Closing the back of a servo case, this part also keeps the circuit board from dropping and shuts the notch round the lead's grommet. From the centre of the 39.55 x 19.5 mm joint, z into the case, the case's inner side faces stand at y ±8.7, the board's underside at z −0.2 with bare edge strips beyond y ±6.9 at x −11.5, −2.8 and 4.6 under ledges that end at z 0.6, soldered tags reach down to z −1.0, and the grommet's 6 mm wide neck at x −19.2 stands 0.2 mm past the joint. The case's screw posts fill its corners beyond x ±15.35 and y ±5.3; the board is 15.1 mm wide, runs from x −17.4 to 18.3 and is cut away to a radius of 3.4 mm round each screw. Four 2 mm screws at ±17.5, ±7.45, with heads 3.8 mm across and 1.66 mm high, clamp the case through it and mustn't stand proud; 50,000 are needed a year, for dusty rooms.

The cover is a shallow tray in glass-filled nylon, 2.5 mm deep, moulded with the joint as parting line.

The screw heads set the depth. Recesses of 1.7 mm, open at the corners, hide them and leave 0.8 mm of plastic underneath. The floor is 0.9 mm thick, and its inner face lies 0.6 mm below the lowest tag.

Two lips along the sides, 30.4 mm long and 0.85 mm thick, enter the case with 0.1 mm of play. They rise only 0.5 mm past the joint, because the board's ledges begin just above. Six short ribs end 0.1 mm under the board's bare strips, so it can't leave its ledges and isn't bent either.

The rim runs flat under the grommet and squeezes it by the 0.2 mm that it stands out. Outside there is a 0.8 mm chamfer, and a shallow dimple near one end.

The model, in build123d:

```python
"""Bottom cover. z = 0 is its outer face and z runs into the case; the joint, from which the brief measures, is at z = 2.5."""

from math import radians, tan
from build123d import *

CASE_L = 39.55
CASE_W = 19.5
CASE_R, WALL, DRAFT = 1.1, 1.05, 0.5
COVER_Z = 2.5
SCREW_X, SCREW_Y = 17.5, 7.45
CORNERS = [(i * SCREW_X, j * SCREW_Y) for i in (-1, 1) for j in (-1, 1)]
RIB = 0.9
BLEND = 0.35
PLAY = 0.1
END_FLOAT = 0.1
MOTOR_L = 17
MOTOR_Z = 20.6
BOARD_T = 0.8
MOTOR_GAP = 0.5  # air between the motor's plastic end cap and the board
BOARD_Z = MOTOR_Z - MOTOR_L - MOTOR_GAP - BOARD_T
CLEAR_D = 2.2
LEDGE_X = (-11.5, -2.8, 4.6)
LEDGE_Y = 6.9
LIP_T = 0.85
FLOOR, COVER_CHAMFER, RECESS_R, RECESS_H = 0.9, 0.8, 2.1, 1.7
DIMPLE_X, DIMPLE_D, DIMPLE_H = -15.5, 2, 0.2
COVER_LIP_L, COVER_LIP_TOP = 30.4, BOARD_Z + BOARD_T - PLAY  # the lips end under the board's ledges


def drafted(outline, z0, z1, angle=DRAFT, mode=Mode.ADD, blend=0):
    """An outline raised or sunk from z0 to z1, narrowing by the draft angle; blend rounds its far edges."""
    root = Plane((0, 0, z0), z_dir=(0, 0, z1 - z0))
    for face in outline.faces():
        solid = Solid.extrude(face.translate((0, 0, z0)), (0, 0, z1 - z0))
        solid = solid.draft([f for f in solid.faces() if abs(f.normal_at().Z) < 0.5], root, angle)
        add(solid.fillet(blend, solid.edges().group_by(Axis.Z)[-1 if z1 > z0 else 0]) if blend else solid, mode=mode)


def boss(places, d, z0, z1, angle=DRAFT, mode=Mode.ADD):
    """Round bosses or cored holes, d across at z0 and narrowing toward z1."""
    high = abs(z1 - z0)
    for x, y in places:
        plane = Plane((x, y, z0), x_dir=(1, 0, 0), z_dir=(0, 0, z1 - z0))
        solid = Solid.make_cone(d / 2, d / 2 - high * tan(radians(angle)), high, plane) if angle else Solid.make_cylinder(d / 2, high, plane)
        add(solid, mode=mode)


def hole(places, d, z0, z1, angle=0, lead_in=0):
    """Holes that open at z0, with a lead-in chamfer there."""
    boss(places, d, z0, z1, angle, Mode.SUBTRACT)
    if lead_in:
        boss(places, d + 2 * lead_in, z0, z0 + (lead_in if z1 > z0 else -lead_in), 45, Mode.SUBTRACT)


def ribs(places, length, width, z0, z1, angle=DRAFT, mode=Mode.ADD):
    """Straight ribs that measure length x width at their free end z1."""
    grow = 2 * abs(z1 - z0) * tan(radians(angle))
    with BuildSketch() as outline:
        with Locations(*places):
            Rectangle(length + grow, width + grow)
    drafted(outline.sketch, z0, z1, angle, mode)


def rounded(length, width, radius):
    with BuildSketch() as outline:
        RectangleRounded(length, width, radius)
    return outline.sketch


def corner_blocks(radius):
    """The four corners of the case, out to a radius round each screw."""
    with BuildSketch() as blocks:
        with Locations(*[(x * (1 + radius / SCREW_X), y * (1 + radius / SCREW_Y)) for x, y in CORNERS]):
            RectangleRounded(4 * radius, 4 * radius, radius)
    return blocks.sketch


def room(post_r, inset=0):
    """The inside of a case part, between its walls and corner posts."""
    with BuildSketch() as outline:
        Rectangle(CASE_L - 2 * (WALL + inset), CASE_W - 2 * (WALL + inset))
        add(corner_blocks(post_r), mode=Mode.SUBTRACT)
    return outline.sketch


INNER_Y = CASE_W / 2 - WALL

with BuildPart() as cover:
    drafted(rounded(CASE_L, CASE_W, CASE_R), COVER_Z, 0, 2)
    chamfer(cover.edges().group_by(Axis.Z)[0], COVER_CHAMFER)
    drafted(corner_blocks(RECESS_R), 0, RECESS_H, 1, Mode.SUBTRACT)
    hole([(DIMPLE_X, 0)], DIMPLE_D, 0, DIMPLE_H, 30)
    # tray, locating lips and the ribs that keep the board on its ledges
    drafted(room(RECESS_R + RIB), COVER_Z, FLOOR, 1, Mode.SUBTRACT, BLEND)
    lip_y = INNER_Y - PLAY - LIP_T / 2
    ribs([(0, j * (lip_y + WALL / 2)) for j in (-1, 1)], COVER_LIP_L - RIB, LIP_T, FLOOR, COVER_Z)
    ribs([(0, j * lip_y) for j in (-1, 1)], COVER_LIP_L, LIP_T, FLOOR, COVER_LIP_TOP)
    ribs([(x, j * (LEDGE_Y + lip_y) / 2) for x in LEDGE_X for j in (-1, 1)], RIB, lip_y - LEDGE_Y, FLOOR, BOARD_Z - END_FLOAT)
    hole(CORNERS, CLEAR_D, RECESS_H, COVER_Z)

result = cover.part
```
